- Front lid of a robot joint drive. It holds the output's main bearing and steadies the pinion.
- Datum: the drive's back face z 0, output axis at x 0, y 0.
- Case: front face at z 52.7, round opening of 43.6 to centre in; M2.5 threads at (37, ±13) and (-25.6, 0).
- Main bearing: 15 x 24 x 5, from z 51.7 to 56.7, fitted from behind. It takes up to 730 N across, 140 N from the arm and 590 N from the gear's teeth, and any pull on the output.
- Pinion bush: 8 x 10 x 5 at x 25.5, ending at z 57.5. Tooth force up to 690 N, at which a clutch slips.
- Motor screws at (25.5, ±11) are tightened last, with the lid on.
- Output flange: 28 across, turns from z 58 up.
- An outer skin needs two M2.5 threads at (32, ±9).
- Room: x -31 to 45, y ±26.
- Five a robot, 4,000 a year.

Bearing and bush must keep the gears' distance of 25.5 mm, so both seats are machined in this one part. At 4,000 a year the blank is die-cast aluminium, with 0.4 mm left on the plate's back and round the step. The bearing's seat is bored from a cast hole about 20.5 mm across, some 1.7 mm a side, and the bush's hole is drilled from the solid.

A round step, 1 mm deep and 0.04 smaller than the case's opening, centres the lid. The plate is 3 mm thick. Both seats need more depth, so a raised nose runs from the bearing out round the bush, up to z 57.5. That leaves 0.5 mm under the turning flange.

The bearing goes in from behind against a 0.8 mm lip, which takes a pull on the output. The 690 N at the teeth press the pinion sideways with 690 / cos 20° = 730 N. If the bush took it all, it would see 730 / (8 x 5) = 18 MPa. The output's gear gets the same 730 N, 7 mm behind the main bearing. A second bearing sits 36.6 mm behind the main one, which so takes 730 x 29.6 / 36.6 = 590 N. With the arm's 140 N, its seat sees 730 / (24 x 5) = 6 MPa.

Two 3.2 mm holes let a key reach the motor's screws once the bush has centred the pinion. The skin's two threads lie on either side of the nose's end.

CAD program (CadQuery, mm):

```python
"""Large servo cover."""

import math
import cadquery as cq

SEAT_FIT = 0.01
CLEAR = 2.9  # ISO 273 medium
LEAD_IN = 0.4
PINION_TEETH = 17
GEAR_TEETH = 68

module = 0.6
gearhead = (28, 32)
motor_holes = 11
journal = (8, 10, 5)
boss = 13.5
plate = 3
length = 62
wall = 2
front = (15, 24, 5)
horn_t = 4
columns = [(37, 13), (37, -13), (-25.6, 0)]
column = 2.8
extra = (6.5, 9)

MOTOR_FLOAT = 0.3
MOTOR_ACCESS = 3.2

centres = module * (PINION_TEETH + GEAR_TEETH) / 2
pocket = module * (GEAR_TEETH + 2) / 2 + 0.8
bay = gearhead[0] / 2 + MOTOR_FLOAT
nose_z = length - horn_t - 0.5
seat_z = nose_z - front[2] - 0.8
case_z = seat_z + 1
cover_z = case_z + plate
motor_screws = [(centres, s * motor_holes) for s in (1, -1)]


def tan(degrees):
    return math.tan(math.radians(degrees))


def servo_rounds():
    """Gear drum, motor drum and screw columns: centre, and radius at the case's front face."""
    return [((0, 0), pocket + wall), ((centres, 0), bay + wall), *((c, column) for c in columns)]


def servo_outside():
    """Drafted toward the horn."""
    body = cq.Workplane("XY")
    for centre, r in servo_rounds():
        drum = cq.Workplane("XY", origin=(*centre, case_z)).circle(r).extrude(plate, taper=0.6)
        body = body.add(drum) if not body.vals() else body.union(drum)
    return body


def journal_boss():
    """It runs from the cover's nose out round the pinion's bush."""
    return (
        cq.Workplane("XY", origin=(centres / 2, 0, cover_z))
        .slot2D(centres + boss, boss)
        .extrude(nose_z - cover_z, taper=3)
    )


def cover_casting():
    spigot = cq.Workplane("XY", origin=(0, 0, seat_z)).circle(pocket - 0.02).extrude(case_z - seat_z)
    nose = (
        cq.Workplane("XY", origin=(0, 0, cover_z))
        .circle(front[1] / 2 + 2 + (nose_z - cover_z) * tan(3))
        .extrude(nose_z - cover_z, taper=3)
    )
    return spigot.union(servo_outside()).union(nose).union(journal_boss())


_, seat, wide = front
seat_r = (seat - SEAT_FIT) / 2

# the bearing's seat, with a chamfer at its mouth
seat_bore = (
    cq.Workplane("XZ")
    .polyline([
        (0, seat_z),
        (seat_r + LEAD_IN, seat_z),
        (seat_r, seat_z + LEAD_IN),
        (seat_r, seat_z + wide),
        (0, seat_z + wide),
    ])
    .close()
    .revolve(360, (0, 0), (0, 1))
)

cover = (
    cover_casting()
    .cut(seat_bore)
    .copyWorkplane(cq.Workplane("XY", origin=(0, 0, nose_z)))
    .pushPoints([(0, 0)]).hole(seat - 2.5)
    .pushPoints([(centres, 0)]).hole(journal[1])
    .pushPoints(columns).hole(CLEAR)
    .pushPoints(motor_screws).hole(MOTOR_ACCESS)  # the motor floats until the journal has centred it; then its screws are tightened through these
    .pushPoints([(centres + extra[0], s * extra[1]) for s in (1, -1)]).hole(2.5)  # for a link's cover
)

result = cover
```
